A small coreless motor, 19,100 rpm and 4.3 mN m at stall, needs the first gear of a servo's train on its 1 mm shaft, which has a flat 0.4 mm from the axis running 1.9 mm down from the tip. It drives a 28-tooth wheel (module 0.3, 20°, profile shift −0.5) at 5.4 mm centres and 3.5:1, whose face lies 1.1 to 1.8 mm below the shaft's tip. Shaft and gear go in together through a 3.5 mm hole, the motor's bearings must not be pressed on, and 3,000 are needed a year.

The ratio gives eight teeth. I shift them by +0.5, which offsets the wheel's shift, keeps the centres at 5.4 mm and thickens the roots. The tip circle is trimmed to 3.2 mm, which passes the 3.5 mm hole.

At stall the teeth carry only 4.3 mN m / 1.2 mm = 3.6 N, so free-cutting brass is enough. It is turned from bar, broached and hobbed.

Pressing it on would load the motor's bearings. Instead the hole is D-shaped, with 0.01 mm a side for retaining compound: the flat drives and the compound holds. A cone at the lower end clears the full round of the shaft where the flat stops, so the 2 mm long pinion slides down to that point and its height is set without a gauge.

The model, in FreeCAD:

```python
"""Motor pinion. Slides on up to the end of the shaft's flat, which drives it, and is bonded there, so that nothing presses on the motor.

z = 0 is its lower end, 2 mm below the shaft's tip."""

from math import acos, cos, pi, radians, sin, tan
import FreeCAD as App
import Part
from FreeCAD import Vector

MODULE, PRESSURE_ANGLE = 0.3, 20  # as the wheel's
BACKLASH = 0.01
FAST_PINION = (8, 0.5, 3.2, BACKLASH)
ROOT_ROUNDING = 0.2  # on the diameter
PIN_CHAMFER = 0.1
MOTOR_SHAFT_D, MOTOR_FLAT, BOND_GAP, MOTOR_PINION_L = 1, 0.4, 0.01, 2  # the flat from the axis; room for retaining compound, a side


def root_d(gear):
    teeth, shift, *_ = gear
    return MODULE * (teeth - 2.5 + 2 * shift)


def polar(radius, angle):
    return Vector(radius * cos(angle), radius * sin(angle), 0)


def flank(gear, outer_d):
    """One involute flank from root to tip, as (radius, angle from the tooth's middle)."""
    teeth, shift, _, thinning = gear
    inner_d = root_d(gear) + ROOT_ROUNDING
    alpha = radians(PRESSURE_ANGLE)
    base = MODULE * teeth / 2 * cos(alpha)
    half = (pi / 2 + 2 * shift * tan(alpha) - thinning / MODULE) / teeth + tan(alpha) - alpha
    radii = [inner_d / 2 + (outer_d - inner_d) / 2 * k / 4 for k in range(5)]
    rolls = [acos(min(base / r, 1)) for r in radii]
    return [(r, half - tan(roll) + roll) for r, roll in zip(radii, rolls)]


def spline(points):
    curve = Part.BSplineCurve()
    curve.interpolate(points)
    return curve.toShape()


def teeth_section(gear):
    """Section of a spur gear with rounded roots and one tooth on +X."""
    teeth, _, tip, _ = gear
    points = flank(gear, tip)
    (inner, at_root), (outer, at_tip) = points[0], points[-1]
    pitch = 2 * pi / teeth
    edges = []
    for middle in (k * pitch for k in range(teeth)):
        edges += [
            spline([polar(r, middle - half) for r, half in points]),
            Part.Arc(polar(outer, middle - at_tip), polar(outer, middle), polar(outer, middle + at_tip)).toShape(),
            spline([polar(r, middle + half) for r, half in reversed(points)]),
            Part.Arc(polar(inner, middle + at_root), polar(root_d(gear) / 2, middle + pitch / 2), polar(inner, middle + pitch - at_root)).toShape(),
        ]
    return Part.Face(Part.Wire(edges))


pinion = teeth_section(FAST_PINION).extrude(Vector(0, 0, MOTOR_PINION_L))

bore = Part.makeCylinder(MOTOR_SHAFT_D / 2 + BOND_GAP, MOTOR_PINION_L)
beyond_flat = Part.makeBox(
    MOTOR_SHAFT_D, 2 * MOTOR_SHAFT_D, MOTOR_PINION_L, Vector(MOTOR_FLAT + BOND_GAP, -MOTOR_SHAFT_D, 0)
)
pinion = pinion.cut(bore.cut(beyond_flat))
pinion = pinion.cut(Part.makeCone(MOTOR_SHAFT_D / 2 + PIN_CHAMFER, 0, MOTOR_SHAFT_D / 2 + PIN_CHAMFER))

result = pinion
Part.show(result)
```
